Design the first wheel of a spring-driven train, twelve a year. It passes up to 0.32 N m to a steel pinion of 16 teeth, module 0.5, shifted +0.3, on an axis 20 mm away, which must turn four times as fast. The wheel stands still while its 4.45 mm arbor is wound backwards inside it, and is otherwise driven through a ratchet of 7.5 mm radius on that arbor. From the arbor's axis, it carries the pivot stud of the click at (8, 8) mm, with a shank 2.02 mm thick and 2 mm long, and the M2 screw of the click's spring at 11.3 mm radius, 100° clockwise from the x axis. Between the part below and the ratchet above there is 2.65 mm.

Four times 16 gives 64 teeth, and the 20 mm centre distance calls for a shift of -0.3 against the pinion's +0.3. The blank is laser-cut from C260 sheet, which needs no tool, then reamed and hobbed.

The tooth force is 0.32 / 0.016 = 20 N. Over 2.5 mm of face that bends a tooth with about 20 / (2.5 x 0.5 x 0.4) = 40 MPa, which half-hard brass stands easily. The thickness is set by the click work instead: 2.5 mm takes the stud's whole shank and gives the M2 screw five threads, and it still leaves 0.15 mm of play under the ratchet.

The bore is 4.5 mm, so the wheel runs free on its arbor during winding. I leave the web solid, because the stud and the screw both stand in it.

The part in CadQuery (millimetres):

```python
"""Great wheel."""

from math import acos, cos, degrees, pi, radians, sin, tan
import cadquery as cq


def polar(r, angle, centre=(0, 0)):
    return (centre[0] + r * cos(radians(angle)), centre[1] + r * sin(radians(angle)))


GREAT_WHEEL = (0.5, 64, -0.3)
BACKLASH = 0.08  # of the module, off each gear


def tip_radius(gear):
    return gear[0] * (gear[1] / 2 + 1 + gear[2])


GREAT_WHEEL_T = 2.5
CLICK_AT, CLICK_SCREW = (8, 8), polar(11.3, -100)
STUD_SEAT = 2


def teeth(gear):
    """An involute gear with a tooth on +x."""
    m, z, shift = gear
    pitch, press = m * z / 2, radians(20)
    base, root, tip = pitch * cos(press), pitch + m * (shift - 1.25), tip_radius(gear)

    def half(r):
        roll = acos(base / r)
        return degrees((pi / 2 + 2 * shift * tan(press) - BACKLASH) / z + tan(press) - press - tan(roll) + roll)

    middle = (root + tip) / 2
    outline = cq.Workplane("XY").moveTo(*polar(root, -half(root)))
    for k in range(z):
        a = 360 * k / z
        if k:
            outline = outline.lineTo(*polar(root, a - half(root)))
        outline = (
            outline.threePointArc(polar(middle, a - half(middle)), polar(tip, a - half(tip)))
            .lineTo(*polar(tip, a + half(tip)))
            .threePointArc(polar(middle, a + half(middle)), polar(root, a + half(root)))
        )
    return outline.close()


def wheel(gear, bore, thickness):
    return (
        teeth(gear)
        .extrude(thickness)
        .faces(">Z")
        .workplane(origin=(0, 0, 0))
        .hole(bore)
    )


great = (
    wheel(GREAT_WHEEL, 4.5, GREAT_WHEEL_T)
    .pushPoints([CLICK_AT, CLICK_SCREW])
    .hole(STUD_SEAT)
)

result = great
```
